Please design the link that braces a vehicle's side plate against its hull clamp, one on each side, four a year. The two sides are mirror images, and I'd like one part for both.

Put the datum on the clamp's ear screw, x outboard, y aft. The ear's underside is flat. The bracket on the side plate has its underside at the same height, with its own screw at (24, -12). Both screws are M3 and come from below, with 9 mm washers. The clamp's round body begins 8 mm inboard of the ear screw, and the side plate stands 37 mm outboard of it.

The link takes up to 70 N along x, pushing or pulling, when the vehicle is lifted by a thruster. It works in chlorinated fresh water.

Both seats lie in one plane, so a flat plate does the job. Turned over, it becomes the other hand, and one laser-cut outline serves both sides.

It is 5 mm acrylic, 43 x 32 with 6 mm corners. Lengthways it runs from 7 mm inboard of the ear screw to 36 mm outboard, which leaves 1 mm at the clamp and at the side plate.

The load is small for this section. Past a hole, 28.4 x 5 mm remains, so 70 N gives 0.5 MPa, and the 12 mm offset between the screws adds about 1 in bending. Both seats are on one face, so the load also runs 2.5 mm off the middle of the thickness, which adds 70 x 2.5 / (28.4 x 5² / 6) = 1.5 MPa. That makes about 3 MPa in all, still little for acrylic. If one screw bore on its hole's edge alone, that would be 70 / (3 x 5) = 4.7 MPa. The holes are 3.6, which takes up small errors between clamp and bracket without straining the acrylic.

The model, in build123d:

```python
"""Stay. The datum, the clamp's ear screw, lies at (63, -102) here; x runs outboard and y aft."""

from build123d import *

SHEET_HOLE = 3.6
SHEET = 5
STRIP_L = 198
STRIP_W = 40
BOW_Y = -97
STERN_Y = 120
CLAMP_W = 30
EAR_SCREW_X = 63
CLAMP_SHIFT = (CLAMP_W - STRIP_W) / 2
CLAMP_YS = (BOW_Y + CLAMP_SHIFT, STERN_Y + CLAMP_SHIFT)
SHELF_FRONT = -122
SHELF_SCREW = (87, -114)
SHELF_R = 6
STAY_X, STAY_L = 56, 32

length = STRIP_L / 2 - STAY_X
with BuildPart() as stay:
    with BuildSketch():
        with Locations((STAY_X + length / 2, SHELF_FRONT + STAY_L / 2)):
            RectangleRounded(length, STAY_L, SHELF_R)
        with Locations(SHELF_SCREW, (EAR_SCREW_X, CLAMP_YS[0])):
            Circle(SHEET_HOLE / 2, mode=Mode.SUBTRACT)
    extrude(amount=SHEET)

result = stay.part
```
